- Closes the underside of a grapple's frame, ties its two side plates together and keeps rubble off a hydraulic cylinder above.
- Datum: the frame's centre, at the side plates' lower edges.
- The side plates' lower edges are flat from x = −108 to 108 mm. Their outer faces stand at y = ±175 mm. The plate is welded under them.
- A moving link with its fork and pin passes down through this level on one side. It comes in as far as x = −45 mm and takes up y = 9 to 128 mm. At that point the link slopes at about 26° to the level, and rises over the plate towards the other side.
- A wear strip 60 mm wide is welded underneath along y, centred on x = 0.
- Knocks and scraping from rubble, mud and rain.
- 300 a year.

This is a flat tie and guard with one moving part to avoid. The strip below takes most of the scraping, so plain S355 is enough. It is 8 mm thick, cut to outline, welded in and painted with the frame.

The plate is 216 mm wide, equal to the flat edges it sits under. Its 364 mm length reaches 7 mm past each side plate and gives a ledge for the weld.

A notch open to one side runs in to x = −36 mm and from y = 4 to 132 mm. That leaves about 9 mm along x to the link at its innermost point, and 4 to 5 mm at the sides. But the link slopes over the notch's inner edge, so the least gap there is 9 × sin 26° = 4 mm. The notch also leaves 6 mm of plate beside the wear strip, whose edge is at x = −30 mm. All corners have a 4 mm radius, including the notch's inner ones, where a sharp corner would start a crack.

The model, in CadQuery:

```python
"""Belly plate. z = 0 is its underside, 8 mm below the brief's datum."""

import cadquery as cq

BELLY_W = 216
BELLY_L = 364
BELLY_T = 8
LINK_NOTCH = (-36, 4, 132)


def notch(x0, x1, y0, y1):
    """A rectangle to take out of the plate."""
    return (
        cq.Workplane("XY")
        .center((x0 + x1) / 2, (y0 + y1) / 2)
        .rect(abs(x1 - x0), abs(y1 - y0))
        .extrude(BELLY_T)
    )


plate = (
    cq.Workplane("XY")
    .rect(BELLY_W, BELLY_L)
    .extrude(BELLY_T)
    .cut(notch(-BELLY_W, *LINK_NOTCH))  # for the link
    .edges("|Z")
    .fillet(4)
)

result = plate
```
